In a wafer robot's lift, two guide carriages run on upright rails. This part joins them to the platform that carries the arm.

Origin: the robot's turning axis at the platform's underside; x right, y back, z up, in mm.

- Carriages: mounting faces at y 46, middles at x ±42, z -30. Each has four M3 threads, 25 x 25 apart and 4.5 deep, and is 59 long.
- Platform: rests on top, square to the rails, with M4 screws coming down at x ±33 and ±50, y 42.
- A motor housing of 74 diameter hangs on the axis down to z -32.
- A home magnet, 3 across and 2 thick, faces back at x 0, z -52.
- At the lowest lift the floor is at z -87.
- The arm's drive can twist the platform with 28 N m about the axis. Over carriages 84 apart that is 333 N on each, one pushed and one pulled.
- Produce 20 a year.

The room decides the thickness. From the carriages at y 46 to the motor housing at y 37 there are 9 mm; a plate of 8 leaves 1 mm of air. M3 x 12 screws then reach 4 mm into the carriages' 4.5 mm threads.

The plate is milled from flat bar in 6061-T6, 120 x 60 mm, so it backs each carriage over its full length. The top edge carries the platform and sets whether the arm stands square to the rails, so it is cut in one set-up with the rear face, which lies on the carriages.

Four M4 threads go down into that edge, with 2 mm of metal on each side. They stand in pairs about the middle of each carriage, so the 333 N runs almost straight down into it. At the upper M3 holes, 17.5 mm below, the bending stress is 333 x 17.5 / (53 x 8²/6) = 10 MPa. The threads are 9 mm deep, and their core holes end 4.7 mm above the M3 holes.

The magnet sits flush in a blind hole at the back.

CAD program (OpenSCAD, mm):

```openscad
// Lift saddle.

$fn = 96;
eps = 0.01;

PITCH_M4 = 0.7;
CLEAR_M3 = 3.4;

SPINE_Y = 62;
SPINE_W = 120;
GUIDE_X = [-42, 42];
GUIDE_H = 16;
GUIDE_BLOCK_SCREWS = [-12.5, 12.5];  // both ways from the block's middle
SADDLE_T = 8;
SADDLE_H = 60;
SADDLE_SCREWS = [-50, -33, 33, 50];
HOME_MAGNET = [3, 2];  // diameter, thickness
LIFT_MAGNET_Z = -52;

rear = SPINE_Y - GUIDE_H;

// A hole down from the origin, open at the top.
module drill(across, depth) {
    translate([0, 0, -depth])
        cylinder(d = across, h = depth + eps);
}

// A blind metric thread, with its core hole three pitches deeper.
module tap(size, pitch, depth) {
    drill(size, depth);
    drill(size - pitch, depth + 3 * pitch);
}

module magnet_seat() {
    drill(HOME_MAGNET[0] + 0.1, HOME_MAGNET[1]);
}

module saddle() {
    difference() {
        translate([-SPINE_W / 2, rear - SADDLE_T, -SADDLE_H])
            cube([SPINE_W, SADDLE_T, SADDLE_H]);

        // guide block screws, through from the front
        for (guide = GUIDE_X, x = GUIDE_BLOCK_SCREWS, z = GUIDE_BLOCK_SCREWS)
            translate([guide + x, rear - SADDLE_T, -SADDLE_H / 2 + z])
                rotate([90, 0, 0])
                    drill(CLEAR_M3, SADDLE_T + eps);

        // platform screws, into the top edge
        for (x = SADDLE_SCREWS)
            translate([x, rear - SADDLE_T / 2, 0])
                tap(4, PITCH_M4, 9);

        // lift magnet, in the rear face
        translate([0, rear, LIFT_MAGNET_Z])
            rotate([-90, 0, 0])
                magnet_seat();
    }
}

saddle();
```
